The owner carries a robot vacuum's bin, 0.8 kg when full, by a handle that folds away into its top. From the hinge axis, the recess's floor is 5 mm below and the bin's top 3 mm above. The recess is 170 mm wide for 21 mm back from the axis, then narrows to 140 mm at 38.5 mm back. A lid fills its middle: 135 mm wide for 22 mm back, and 126 mm wide where it ends, at 26 mm. From 3.7 mm ahead of the axis onward, the lid takes the recess's full width. A scoop in the middle of its rear edge, 34 mm wide and 4.2 mm deep, is for the finger that lifts the handle. Tabs on the lid reach out to 145 mm over the first 15 mm. Each side wall has a socket 3.3 mm wide and 3.5 mm deep on the axis, open downward, as the walls are set on after the handle. Two stops, 2.3 to 5.3 mm behind the axis and up to 2 mm below it, lie against the side walls, to hold the handle upright at 95°. Folded, it must not stand proud, and a finger must get under it. Yearly quantity: 100,000.

Folded flat, the handle can use only the strip between lid and recess, so it becomes a flat bail that follows the recess's outline. It is about 10.5 mm wide and 3 mm thick, moulded in ABS, and its top is flush with the bin's.

Its underside lies on the axis, 5 mm above the floor, but past a straight inner edge a finger doesn't get there: that edge is 1.2 mm behind the lid's, and the underside 1.2 mm above the scoop's floor, which lets in only a nail. So the inner edge has a notch over the scoop, 25 mm wide and 5 mm deep. It widens the gap to 6.2 mm, where a fingertip dips in behind the lid and catches under the bail. A rib along the outer edge reaches down to the floor, so that a press from above doesn't bend the bail.

Upright, the bail is loaded along its width. The full bin pulls with 8 N; over the 170 mm between the side walls that is 340 N mm, and about 6 MPa in a section 3 × 10.5 mm. The notch leaves 3 × 5.5 mm, and there it is about 22 MPa even without the rib, against some 40 MPa that ABS bears.

Pins 3 mm across stand out 3.4 mm from the ends into the sockets. The ends run on 3 mm past the axis as heels, which meet the stops at 95°. The mould parts through the pins, so it needs no slides.

CAD program (CadQuery, mm):

```python
"""Bin handle. A flat bail, flush with the top and 5 mm above the recess's floor; it lies on the rib along its outer edge, whose ends carry the pins and heels.

The hinge axis runs along x at y = -92, z = 60; back is -y, and up is +z.
"""

import cadquery as cq

BIN_DECK = 55
BIN_TOP = 63
TRAY = [(85, -55), (85, -113), (70, -130.5)]  # recess of the lid and the handle
HANDLE_INSIDE = [(73.9, -108.3), (63.3, -119.6)]
HANDLE_NOTCH = (25, 5)                        # width and depth; it lets a fingertip in from the lid's scoop
HANDLE_HINGE = (-92, 60)
HINGE_D = 3


def symmetric(r, *corners):
    """A polygon from its right half, rounded at all but its front corners."""
    points = [(-px, py) for px, py in corners] + list(reversed(corners))
    return cq.Sketch().polygon([*points, points[0]]).vertices("not >Y").fillet(r).reset()


x, (y, z) = TRAY[0][0] - 0.4, HANDLE_HINGE


def edge(less, front):
    return symmetric(
        3,
        (x - less, front),
        (x - less, TRAY[1][1] + 0.2 + less / 3),
        (TRAY[2][0] - 0.2 - less / 2, TRAY[2][1] + 0.4 + less),
    )


base = cq.Workplane("XY", origin=(0, 0, z))
plan = edge(0, y + 2)
inside = symmetric(2, (HANDLE_INSIDE[0][0], y + 3), *HANDLE_INSIDE)
notch = cq.Sketch().rect(HANDLE_NOTCH[0], 2 * HANDLE_NOTCH[1]).vertices().fillet(2).reset()

# the openings widen upwards, and run out past the top
bail = (
    base.placeSketch(plan).extrude(BIN_TOP - z, taper=1)
    .cut(base.placeSketch(inside).extrude(BIN_TOP - z + 1, taper=-1))
    .cut(
        cq.Workplane("XY", origin=(0, HANDLE_INSIDE[1][1], z))
        .placeSketch(notch)
        .extrude(BIN_TOP - z + 1, taper=-1)
    )
)

rib = (
    base.placeSketch(edge(0.3, y - 6.5)).extrude(BIN_DECK - z, taper=1)
    .cut(base.placeSketch(edge(2.7, y)).extrude(BIN_DECK - z - 1, taper=-1))
)

heels = (
    base.pushPoints([(x - 1.2, y - 2.5), (-(x - 1.2), y - 2.5)])
    .rect(2.4, 11)
    .extrude(-2, taper=1)
)

hinge_pin = (
    cq.Workplane("YZ", origin=(x - 1, y, z))
    .circle(HINGE_D / 2)
    .extrude(TRAY[0][0] + 3 - (x - 1))
)

result = (
    bail.union(rib)
    .union(heels)
    .union(hinge_pin)
    .union(hinge_pin.mirror("YZ"))
)
```
